A depth camera has to stand on a flat shelf inside our indoor robot and look out through a window. There are three such places in each robot, all alike: 600 brackets a year.

Datum: the point on the shelf below the middle of the camera's back, y rearward. The camera is 80 wide, 24 high and 20 mm deep, and weighs 70 g. It has two M3 threads in its back, 45 mm apart at mid-height. Its middle must be 12.3 mm above the shelf to meet the window. The lead, 3.5 mm thick, leaves the back 35 mm to one side of the middle, on either side depending on the place.

The shelf has captive M4 nuts at x = ±14, y = 17 mm, and screws can only be driven from above. Loads are the camera's weight and the jolts of door sills.

With 70 g to hold, the sheet only has to be stiff enough to handle and to keep its angle. I use 1.9 mm aluminium, laser cut and bent once into an L, then tumbled to take off the sharp edges.

The upright is 24 mm high, no taller than the camera, so nothing shows above it. Two 3.4 mm holes, 45 mm apart and 12.3 mm up, take the M3 screws from behind. That leaves the camera 0.3 mm clear of the shelf, so it seats on the bracket alone.

The width is 60 mm. The lead's near edge is 33 mm from the middle, so it passes on either side and one bracket serves all three places.

The foot runs back 26 mm, away from the camera, where a driver reaches its two 4.5 mm holes from above.

CAD program (FreeCAD, mm):

```python
"""Camera bracket."""

import math
import FreeCAD as App
import Part
from FreeCAD import Vector

SIDES = (-1, 1)
SHEET = 1.9
CAMERA, CAMERA_PITCH = (80, 24, 20), 45


def pair(x, y=0):
    return [Vector(i * x, y, 0) for i in SIDES]


def drill(shape, places, d, axis, reach=6):
    """Holes in the piece, to that reach on both sides of each place."""
    return shape.cut([Part.makeCylinder(d / 2, 2 * reach, p - axis * reach, axis) for p in places])


CLEAR = {2: 2.4, 2.2: 2.6, 3: 3.4, 4: 4.5, 5: 5.5, 6: 6.6}
CAMERA_SEAT = Vector(0, 0, CAMERA[1] / 2 + 0.3)
CAMERA_HOLES, CAMERA_FOOT_HOLES = pair(CAMERA_PITCH / 2), pair(14, 17)


def angle_bracket(width, foot, height):
    """An L of sheet: the foot runs toward -y, the upright's far face is y = 0."""
    def point(y, z):
        return Vector(-width / 2, y, z)

    def bend(r):
        """Middle of the bend's arc of radius r."""
        return point(-2 * SHEET + r * math.sqrt(0.5), 2 * SHEET - r * math.sqrt(0.5))

    inner = Part.Arc(point(-2 * SHEET, SHEET), bend(SHEET), point(-SHEET, 2 * SHEET))
    outer = Part.Arc(point(0, 2 * SHEET), bend(2 * SHEET), point(-2 * SHEET, 0))
    upright = Part.makePolygon([
        point(-SHEET, 2 * SHEET),
        point(-SHEET, height),
        point(0, height),
        point(0, 2 * SHEET),
    ])
    base = Part.makePolygon([
        point(-2 * SHEET, 0),
        point(-foot, 0),
        point(-foot, SHEET),
        point(-2 * SHEET, SHEET),
    ])
    profile = Part.Wire(base.Edges + [inner.toShape()] + upright.Edges + [outer.toShape()])
    bracket = Part.Face(profile).extrude(Vector(width, 0, 0))
    # The free corners of the foot and the upright are the only edges as long as the sheet is thick
    corners = [e for e in bracket.Edges if abs(e.Length - SHEET) < 1e-4]
    return bracket.makeFillet(3, corners)


bracket = angle_bracket(60, 26, CAMERA[1]).rotated(Vector(0, 0, 0), Vector(0, 0, 1), 180)
bracket = drill(bracket, [CAMERA_SEAT + p for p in CAMERA_HOLES], CLEAR[3], Vector(0, 1, 0))
bracket = drill(bracket, CAMERA_FOOT_HOLES, CLEAR[4], Vector(0, 0, 1))

result = bracket
Part.show(result)
```
